We need a distance piece between a mounting block and the plate of a laser seam sensor, on a welding robot that makes its own heat and spatter.

From the block's face, the datum, the plate's underside must be 46 mm away and parallel. Two M6 screws, 24 mm apart and centred on the axis, run from the plate through your piece into the block. The block offers a flat of 54 x 66 mm, the plate is 60 mm wide. Four 8 mm counterbores for the block's own screws open in that flat, 25 mm from the axis and at least 20 degrees off the line square to your two screws.

The sensor is held by four M5 screws whose heads, 8.5 mm across, lie under the plate at 22 and 35 mm from the axis in the two directions. A key has to get at them from the side.

The sensor weighs 1.15 kg. Take a push of 100 N at its middle, 83 mm from the datum and 54 mm from the axis, along the line of the two M6 screws. Yearly need: 200.

Two long screws clamp this piece, so it works in compression and only has to be stiff, parallel and wide at the foot. The push makes 100 x 83 = 8.3 N m. Across the line of the screws the post tips over its rim, and with a 50 mm foot each screw then pulls with 8,300 / (2 x 25) = 166 N. The same push also twists the post with 100 x 54 = 5.4 N m, which friction has to hold together with the push itself. With the screws 24 mm apart, that puts 5,400 / 24 + 100 / 2 = 275 N on the worse one. At a friction of 0.15 it takes 275 / 0.15 = 1,830 N of clamping there, and an M6 set with 6 N m clamps with about 5,000 N.

A round bar of 6061 is enough. It is turned to 46 mm, with both ends faced parallel, and anodised black. The foot's 50 mm fit the block's 54 mm flat. Its rim half covers the four counterbores, but where the post would tip it bears on solid metal, nearly 5 mm clear of them. After 22 mm the post steps down to 42 mm.

The sensor's screw heads come no nearer to the axis than 37 mm. The post ends at 21 mm there, so 16 mm stay free beside it for the key. The two 6.6 mm holes run straight through, and there are no threads to strip.

The part in build123d (millimetres):

```python
"""Sensor post."""

import math
from dataclasses import dataclass
from functools import cache
from build123d import *

METRIC = {3: (0.5, 3.4, 5.5, 2.5, 6.5), 4: (0.7, 4.5, 7, 3, 8), 5: (0.8, 5.5, 8.5, 4, 10), 6: (1, 6.6, 10, 5, 11), 8: (1.25, 9, 13, 6, 15), 10: (1.5, 11, 16, 8, 18)}
PITCH, CLEAR, HEAD, KEY, COUNTERBORE = ({d: row[k] for d, row in METRIC.items()} for k in range(5))
SENSOR_POST = (50, 46)
SENSOR_POST_SCREWS = 24
DOWN = (0, 0, -1)


def polar(radius, angle, z=0):
    return (radius * math.cos(math.radians(angle)), radius * math.sin(math.radians(angle)), z)


def outline(*corners, plane=Plane.XY):
    """A polygon; a third number on a corner is its chamfer or, if negative, its radius."""
    with BuildSketch() as sketch:
        Polygon(*[c[:2] for c in corners], align=None)
        for x, y, size in (c for c in corners if len(c) > 2 and c[2]):
            corner = sketch.vertices().sort_by_distance((x, y, 0))[0]
            chamfer(corner, size) if size > 0 else fillet(corner, -size)
    face = sketch.sketch.face()
    return plane * (face if face.normal_at().Z > 0 else -face)


def turn(*corners, mode=Mode.ADD):
    """Revolves corners (radius, z) about the z axis."""
    return revolve(outline(*corners, plane=Plane.XZ), Axis.Z, mode=mode)


@dataclass(frozen=True)
class Holes:
    """Like holes: places are (mouth, direction); depth is the thread's in a blind tapped hole."""
    places: list
    d: float
    depth: float
    pitch: float = 0
    through: bool = True
    counterbore: tuple = ()
    countersink: float = 0
    reamed: bool = False

    core = property(lambda h: round(h.d - h.pitch, 1))
    drilled = property(lambda h: h.depth + (0 if h.through else 2 * h.pitch))
    seats = property(lambda h: [Location(Plane(Vector(at) + Vector(way) * (h.counterbore[1] if h.counterbore else 0), z_dir=-Vector(way))) for at, way in h.places])


def clearance(places, d, depth, sunk=0, countersunk=False):
    return Holes(places, CLEAR[d], depth, counterbore=(COUNTERBORE[d], sunk) if sunk else (), countersink=2.24 * d if countersunk else 0)


def circle_of(count, diameter, z, way, first=0):
    return [(polar(diameter / 2, first + 360 * k / count, z), way) for k in range(count)]


def drill(*patterns):
    for h in patterns:
        over = 0.4 if h.countersink else 1 if any(abs(way[2]) < 0.9 for _, way in h.places) else 0
        wall = [(h.d / 2, -over), (h.d / 2, h.depth)]
        if h.counterbore:
            wall[:1] = [(h.counterbore[0] / 2, -over), (h.counterbore[0] / 2, h.counterbore[1]), (h.d / 2, h.counterbore[1])]
        if h.countersink:
            wall[:1] = [(h.countersink / 2 + over, -over), (h.d / 2, (h.countersink - h.d) / 2)]
        if h.drilled > h.depth:
            wall += [(h.core / 2, h.depth), (h.core / 2, h.drilled)]
        cutter = turn((0, -over), *wall, (0, h.drilled), mode=Mode.PRIVATE)
        with Locations(*[Plane(at, z_dir=way) for at, way in h.places]):
            add(cutter, mode=Mode.SUBTRACT)


def sensor_post_holes():
    return [clearance(circle_of(2, SENSOR_POST_SCREWS, SENSOR_POST[1], DOWN, 90), 6, SENSOR_POST[1])]


@cache
def make_sensor_post():
    d, length = SENSOR_POST
    with BuildPart() as post:
        turn((0, 0), (d / 2, 0, 0.5), (d / 2, 22, 1), (d / 2 - 4, 22), (d / 2 - 4, length, 0.5), (0, length))
        drill(*sensor_post_holes())
    return post.part


result = make_sensor_post()
```
